- Housing for one quarter-turn valve of a washstand faucet; hot and cold use the same piece, turned round.
- Datum: deck top, on the valve's axis. Deck 20 mm thick, hole 35 mm; fitted from below.
- M30 x 1.5 outside: a collar grips it from 5 mm above to 5 mm below the datum, and a clamp nut from 23.5 to 31.5 mm below.
- Bought headwork: 24 mm flange seated 34 mm below the datum, G1/2 thread 9 mm long, rubber seat 21 mm below the flange. Water leaves sideways through its cage.
- Above it turns a 24.7 mm stem flange with an O-ring, in a 25 mm bore.
- Supply from below: G1/2 nut. Outlet toward the spout: G3/8 swivel nut on a flat washer, 31 mm from the axis, 49 mm below the datum.
- The fitter must be able to hold it with a spanner.
- 10 bar; 4,000 a year.

Three connections in one plane make a tee. Cut from a block of 47 x 32 x 99 mm, it would start at 1.25 kg and go mostly to swarf, so at 4,000 a year I forge it in CW617N brass and turn the three ends. The forging parts through all three axes. That brass holds about 2 % lead, so a drinking-water faucet needs a lead-free grade before sale.

From the top, a 25 mm bore takes stem and headwork flange. Under it come the G1/2 thread and the flat seat, cut in one chucking because the 21 mm between flange and seat decides whether the washer seals. A 24 mm recess round the cage leads water to the 8 mm branch. The barrel there is 32 mm, so the wall is 4 mm and 10 bar gives 3 MPa.

Below the barrel is a 24 mm hexagon for the spanner, then the G1/2 inlet with an 11 mm bore. Each outside thread ends in a 3 mm relief.

CAD program (FreeCAD, mm):

```python
"""Valve body."""

import FreeCAD as App
import Part
from FreeCAD import Vector
from math import cos, pi, sin

ROSE_T = 5
SHANK_D = 30
NECK_D = 27.6
NECK_W = 3
VALVE_TOP, BARREL_D, BARREL_TOP, BARREL_FOOT, VALVE_AF, VALVE_FOOT = ROSE_T, 32, -36, -60, 24, -74
BRANCH_D, BRANCH_ROOT, BRANCH_L, BRANCH_BORE, FORGE_STOCK = 19, 19, 31, 8, 1
UNION_D = 16.662
UNION_NECK = 14
PIPE_D = 20.955
PIPE_CORE = 19
INLET_L = 20
INLET_D = 11
INLET_NECK = 18
HEAD_Z = -34
HEAD_BORE = 25
HEAD_DOWN = 21
HEAD_THREAD = 9.5
RECESS_D = 24
SEAT_Z = HEAD_Z - HEAD_DOWN
RECESS_Z = HEAD_Z - HEAD_DOWN + 0.5
LEAD_IN = 1.2
PORT_Z = SEAT_Z + 6
BRANCH = App.Placement(Vector(0, 0, PORT_Z), App.Rotation(Vector(0, 1, 0), -90))  # local z runs out along the branch
VALVE_END = VALVE_FOOT - INLET_L


def rod(d, z0, z1):
    return Part.makeCylinder(d / 2, abs(z1 - z0), Vector(0, 0, min(z0, z1)))


def turned(*profile, at=App.Placement()):
    """A body of revolution about the local z of at, from (diameter, height) corners."""
    points = [Vector(d / 2, 0, z) for d, z in profile]
    face = Part.Face(Part.makePolygon(points + points[:1]))
    solid = face.revolve(Vector(0, 0, 0), Vector(0, 0, 1), 360)
    solid.Placement = at
    return solid


def hexagon(flats, z0, z1):
    r = flats / 3 ** 0.5
    points = [Vector(r * cos(i * pi / 3), r * sin(i * pi / 3), min(z0, z1)) for i in range(6)]
    return Part.Face(Part.makePolygon(points + points[:1])).extrude(Vector(0, 0, abs(z1 - z0)))


def make_valve_forging():
    # A tee that parts on y = 0; a spanner on its hexagon holds it against headwork and supply nut
    top, end, tip, inlet = VALVE_TOP + FORGE_STOCK, VALVE_END - FORGE_STOCK, BRANCH_L + FORGE_STOCK, round(PIPE_D) + 2 * FORGE_STOCK
    forging = (
        hexagon(VALVE_AF, BARREL_FOOT, VALVE_FOOT - 4)
        .common(turned((0, BARREL_FOOT), (BARREL_D, BARREL_FOOT), (BARREL_D, VALVE_FOOT), (inlet - 1, VALVE_FOOT - 3), (0, VALVE_FOOT - 3)))
        .fuse(turned((0, top + 1.3), (BARREL_D - 3, top), (BARREL_D, top - 1.5), (BARREL_D, BARREL_FOOT), (inlet, BARREL_FOOT - 4),
                     (inlet, end + 1.5), (inlet - 3, end), (0, end - 0.9)))
        .fuse(turned((0, 0), (BRANCH_D, 0), (BRANCH_D, tip - 1.5), (BRANCH_D - 3, tip), (0, tip + 0.7), at=BRANCH))
    )
    # the root of the branch on the barrel
    root = [e for e in forging.Edges
            if isinstance(e.Curve, Part.BSplineCurve)
            and -BARREL_D < e.CenterOfMass.x < -1 and e.CenterOfMass.z > BARREL_FOOT]
    return forging.makeFillet(2, root)


off = 2 * BARREL_D
body = (
    make_valve_forging()
    .cut(turned((0, VALVE_TOP), (SHANK_D - 2, VALVE_TOP), (SHANK_D, VALVE_TOP - 1), (SHANK_D, BARREL_TOP + NECK_W), (NECK_D, BARREL_TOP + NECK_W),
                (NECK_D, BARREL_TOP), (off, BARREL_TOP), (off, off), (0, off)))
    .cut(turned((0, VALVE_END), (PIPE_D - 3, VALVE_END), (PIPE_D, VALVE_END + 1.5), (PIPE_D, VALVE_FOOT - NECK_W), (INLET_NECK, VALVE_FOOT - NECK_W),
                (INLET_NECK, VALVE_FOOT), (off, VALVE_FOOT), (off, VALVE_END - off), (0, VALVE_END - off)))
    .cut(turned((0, BRANCH_L), (UNION_D - 2, BRANCH_L), (UNION_D, BRANCH_L - 1), (UNION_D, BRANCH_ROOT + NECK_W), (UNION_NECK, BRANCH_ROOT + NECK_W),
                (UNION_NECK, BRANCH_ROOT), (off, BRANCH_ROOT), (off, off), (0, off), at=BRANCH))
    .cut(turned((0, VALVE_TOP), (HEAD_BORE + LEAD_IN, VALVE_TOP), (HEAD_BORE, VALVE_TOP - 1.5), (HEAD_BORE, HEAD_Z), (0, HEAD_Z)))
    .cut(rod(PIPE_D, HEAD_Z, HEAD_Z - HEAD_THREAD))
    .cut(rod(RECESS_D, HEAD_Z - HEAD_THREAD, RECESS_Z))  # leads the water round the cage to the branch
    .cut(rod(PIPE_CORE, HEAD_Z, SEAT_Z))
    .cut(rod(INLET_D, SEAT_Z, VALVE_END))
    .cut(Part.makeCylinder(BRANCH_BORE / 2, BRANCH_L, Vector(-BRANCH_L, 0, PORT_Z), Vector(1, 0, 0)))
    .removeSplitter()
)

result = body
Part.show(result)
```
